A chain thrown off the outside of a large chainring can drop between the ring and the crank arm and wedge there. This part has to stop it. The chain is 7 mm wide over its pins; leave it less than 3 mm to pass, without touching the arm.

The part sits on the ring, in line with the arm, 81 mm from the spindle. Taking the ring's outboard face as zero, the arm's face is 9.1 mm away at that radius and comes nearer toward the spindle at a 9° slope. The ring is aluminium, 2 mm thick here, with a 3.0 mm hole and a 6 mm spot face on its inboard side.

It meets only knocks from a loose chain, never the drive, in rain and salt. One per crankset, 10,000 a year.

A plain post closes the gap, riveted through the hole that is there. C10C steel is soft enough to rivet; it is cold-formed and nickel-plated first.

The post is 5 mm across and 7 mm long. On its axis 2.1 mm remains to the arm, and about 1.8 mm at the edge nearer the spindle, where the arm slopes in. That is well under 3 mm and still clear.

The step from 5 mm to the 2.9 mm shank makes a shoulder that bears on the ring's outboard face. The shank passes the 2 mm of metal, and its tail is spread by a star punch into a head 5.2 mm across and 1.2 mm thick, inside the 6 mm spot face. The post's free end is rounded R0.3.

The model, in CadQuery:

```python
"""Catch pin. Its tail is spread over the ring's inboard face by a star punch."""

import cadquery as cq

TOOTH_T = 2
HEAD_EDGE_R = 0.3
PIN_D = 2.9
CATCH_D, CATCH_L = 5, 7
CATCH_HEAD_D, CATCH_HEAD_T = 5.2, 1.2


def headed(head_d, head_t, shank_d, length):
    """A flat head on z = 0, with its shank below."""
    head = (
        cq.Workplane("XY")
        .circle(head_d / 2)
        .extrude(head_t)
        .faces(">Z")
        .edges()
        .fillet(HEAD_EDGE_R)
    )
    shank = cq.Workplane("XY").circle(shank_d / 2).extrude(-length)
    return head.union(shank)


def star(across):
    return (
        cq.Sketch()
        .circle(across / 2)
        .parray(0.54 * across, 0, 360, 6)
        .circle(0.18 * across, mode="s")
        .reset()
    )


pin = headed(CATCH_D, CATCH_L, PIN_D, TOOTH_T).rotate((0, 0, 0), (1, 0, 0), 180)
pin = pin.union(
    headed(CATCH_HEAD_D, CATCH_HEAD_T, PIN_D, TOOTH_T).translate((0, 0, TOOTH_T))
)
punch = (
    cq.Workplane("XY", origin=(0, 0, TOOTH_T + CATCH_HEAD_T))
    .placeSketch(star(2.8))
    .extrude(-0.5)
)

result = pin.cut(punch)
```
